- Holds a cabinet's door shut: the lock's cam turns behind it, and the door closes against a foam pad on its front.
- Datum: the inner face of the cabinet's side wall, level with the lock; depths are from the door's front.
- The wall is 1.5 mm steel, and this piece is fixed to it for good before painting.
- The door's folded edge ends 26 mm deep, 20 to 22 mm from the wall. The pad is 5 mm thick and should be squeezed to 3.4 mm.
- The cam's near face is 31.35 mm deep. It is 18 mm high and reaches to within 22.5 mm of the wall. The lock's body begins 56 mm from the wall.
- Someone may tug at the locked door: 100 N.
- Indoors, dry. 200 a year.

Pad and cam leave a space from 29.4 to 31.35 mm deep, so the keeper is a 1.9 mm sheet standing across the cabinet there. One bend gives it a foot along the side wall for welding. Powder adds about 0.07 mm to each face and makes the blade 2.04 mm thick, 0.09 mm more than that space. The foam gives way by this much, and by small errors of bending and welding too: the door is pressed home while the lock is turned.

The blade stands out 30 mm. It overlaps the cam's end by 7.5 mm, backs the pad under the door's edge and stays 26 mm short of the lock's body. It is 50 mm high, so the pad has a good length and the cam need not meet it exactly in the middle.

A tug of 100 N acts about 22 mm from the bend: 100 x 22 / (50 x 1.9² / 6) = 73 MPa, which DC01 stands without setting.

The 22 mm foot gives room for welds clear of the bend. It is laser-cut, brushed in the flat to break every edge by 0.3 mm on both sides, since hands reach past the blade, then bent and powder-coated with the cabinet.

CAD program (CadQuery, mm):

```python
"""Lock keeper. The door shuts against the pad on its front, and the lock's cam turns behind it.
x = 0 is the side wall's inner face and z = 0 the lock's level; y runs into the cabinet from the blade's front, 29.4 behind the door's front"""

import cadquery as cq

STOUT = 1.9

# Sheet folded along a line, with an inside radius of one thickness
keeper = (
    cq.Workplane("XY")
    .polyline([(0, 22), (0, 0), (30, 0), (30, STOUT), (STOUT, STOUT), (STOUT, 22)])
    .close()
    .extrude(25, both=True)
    .edges(cq.selectors.NearestToPointSelector((0, 0, 0)))
    .fillet(2 * STOUT)
    .edges(cq.selectors.NearestToPointSelector((STOUT, STOUT, 0)))
    .fillet(STOUT)
)

result = keeper
```
